Boots and trolleys must not reach the rubber seal round a robot's base sensor. The sensor lies between a fixed plate, whose top is the datum, and a round plate 640 mm across, from 80 to 155 above it. That upper plate floats on the sensor, so any hard contact between the two would falsify the force reading. Its rim has radial M5 threads at height 130, four in each half turn, at 25° and 70° to both sides of the middle. A skirt begins at height 156. The hall is dry and dusty. Two guards close the circle, which makes 800 a year.

A guard that hangs from the upper plate only cannot bridge the sensor. It therefore starts 5 mm above the fixed plate and ends flush with the top of the upper one, 150 mm high in all.

Mild steel sheet, 2 mm thick, is laser cut with its holes, rolled to an inside radius of 320 and powder coated. It needs no tool, and it lies flat against the plate's rim, which holds it round.

Each guard covers 179.5°. The missing half degree leaves about 2.8 mm at each joint, so two guards always go on without forcing, even with paint on their edges.

Four 5.5 mm holes take the M5 screws. The outer pair at 70° leaves only about 20° of free sheet at each end, so the ends do not spring away.

The model, in build123d:

```python
"""Sensor guard. Heights count from the robot's foot: the top of the fixed plate, the datum, lies at z = 340."""

from dataclasses import dataclass
from types import SimpleNamespace as Sizes
from build123d import *

CLEAR = {3: 3.4, 4: 4.5, 5: 5.5, 6: 6.6, 8: 9, 10: 11, 12: 13.5, 16: 17.5, 20: 22}
WAY = {"+X": (1, 0, 0), "-X": (-1, 0, 0), "+Y": (0, 1, 0), "-Y": (0, -1, 0), "+Z": (0, 0, 1), "-Z": (0, 0, -1)}
CENTRE = [(0, 0)]


@dataclass(frozen=True)
class Cut:
    """A machined feature, sunk into the face that looks along "up" at "level". Spots are the two other coordinates.
    Kinds: face, field (size is width and height); spot, pocket, seat, flat, drill, ream, tap, tap through (size is the diameter).
    A sealed seat has the long lead-in of an O-ring; a slanted feature is given in a frame of its own."""

    name: str
    kind: str
    up: str
    level: float
    spots: list
    size: object
    depth: float
    sealed: bool = False
    frame: Location = None

    @property
    def floor(self):
        return self.level - sign(self.up) * self.depth

    @property
    def places(self):
        return [(self.frame or Location()) * facing(self.up, self.level, spot) for spot in self.spots]


def sign(up):
    return 1 if up[0] == "+" else -1


def point(up, level, spot):
    xyz = list(spot)
    xyz.insert("XYZ".index(up[-1]), level)
    return tuple(xyz)


def facing(up, level, spot=(0, 0), spin=0):
    """The place of a part that stands on a face, its z along up."""
    return Plane(point(up, level, spot), x_dir=WAY["+Y" if up[1] == "X" else "+X"], z_dir=WAY[up]).location * Rot(0, 0, spin)


COVER_THREAD = (5, 11)
TOP_PLATE = Sizes(z=(420, 495), d=640)
GUARD = Sizes(z=(345, TOP_PLATE.z[1]), t=2, arc=179.5, screws=(-70, -25, 25, 70), screw_z=470)
GUARD_THREAD = Cut("guard screws", "tap", "+Z", 0, CENTRE, *COVER_THREAD)
GUARD_PLACES = [Rot(0, 0, half + a) * facing("+X", TOP_PLATE.d / 2, (0, GUARD.screw_z)) for half in (0, 180) for a in GUARD.screws]

r = TOP_PLATE.d / 2
with BuildPart() as guard:
    with BuildSketch(Plane.XZ.rotated((0, 0, -GUARD.arc / 2))):
        with Locations((r + GUARD.t / 2, sum(GUARD.z) / 2)):
            Rectangle(GUARD.t, GUARD.z[1] - GUARD.z[0])
    revolve(axis=Axis.Z, revolution_arc=GUARD.arc)
    with Locations(*GUARD_PLACES[: len(GUARD.screws)]):
        Cylinder(CLEAR[GUARD_THREAD.size] / 2, 4 * GUARD.t, mode=Mode.SUBTRACT)

result = guard.part
```
